Please design the member that backs the head of a single doorway. It is glued into the foot of a sheet-metal pan, 940 mm wide outside and open toward the room. The pan's sheet is 1.27 mm, its inside bends have a 4 mm radius, and it is 38 mm deep inside. Measure from the pan's left outer end and its underside.

A door stop is screwed on from the room with 5.5 mm tapping screws that reach 29 mm into your part. They sit 39.3 mm up, at 85, 341.7, 598.3 and 855 mm along. Short posts stand on top of your part. A gust on the shut door pries at the stop, which pulls at the four screws with 0.9 kN in all. Outside it can be -34 °C, and the part must not carry that cold to the room. We need 60 a year.

The part has to hold four screws and keep heat in, so I use cedar: it takes tapping screws directly and conducts far less than a metal channel would. It is planed, cut to length and drilled in a jig.

The section is 76 × 38 mm. The 38 fills the pan's depth. The 76 puts the screw line in the middle of the height when the lower face rests on the pan's foot, with 38 mm of wood above and below each screw. The long edges are rounded to 5 mm to clear the 4 mm bends.

It is 929 mm long, which leaves 5.5 mm to the pan's outside at each end. The end bends finish at 5.3 mm, so the ends can stay square. Four 3.7 mm pilot holes go right through, to keep the wood from splitting. Each screw pulls with about 0.23 kN.

The model, in CadQuery:

```python
"""End lintel. x starts at the pan's left outer end; y = 0 is the screw line, 39.3 mm above the pan's underside; the room is toward -z."""

import cadquery as cq

WIDTH = 1480
FOAM = 38
CORNER_LONG = 270
END_DOOR_W = WIDTH - 2 * CORNER_LONG
STUD_W = 76
STUD_R = 5
CORE_EDGE = 5.5
LINTEL_PITCH = 280
SMALL_PILOT = 3.7
FITTING_AT = 85


def lintel_screws(width):
    """Evenly along the head stop."""
    spaces = round((width - 2 * FITTING_AT) / LINTEL_PITCH)
    return [FITTING_AT + i * (width - 2 * FITTING_AT) / spaces for i in range(spaces + 1)]


width = END_DOOR_W

result = (
    cq.Workplane("YZ", origin=(CORE_EDGE, 0, -FOAM / 2))
    .rect(STUD_W, FOAM)
    .extrude(width - 2 * CORE_EDGE)
    .edges("|X")
    .fillet(STUD_R)
    .copyWorkplane(cq.Workplane("XY"))
    .pushPoints([(x, 0) for x in lintel_screws(width)])
    .hole(SMALL_PILOT, FOAM)
)
```
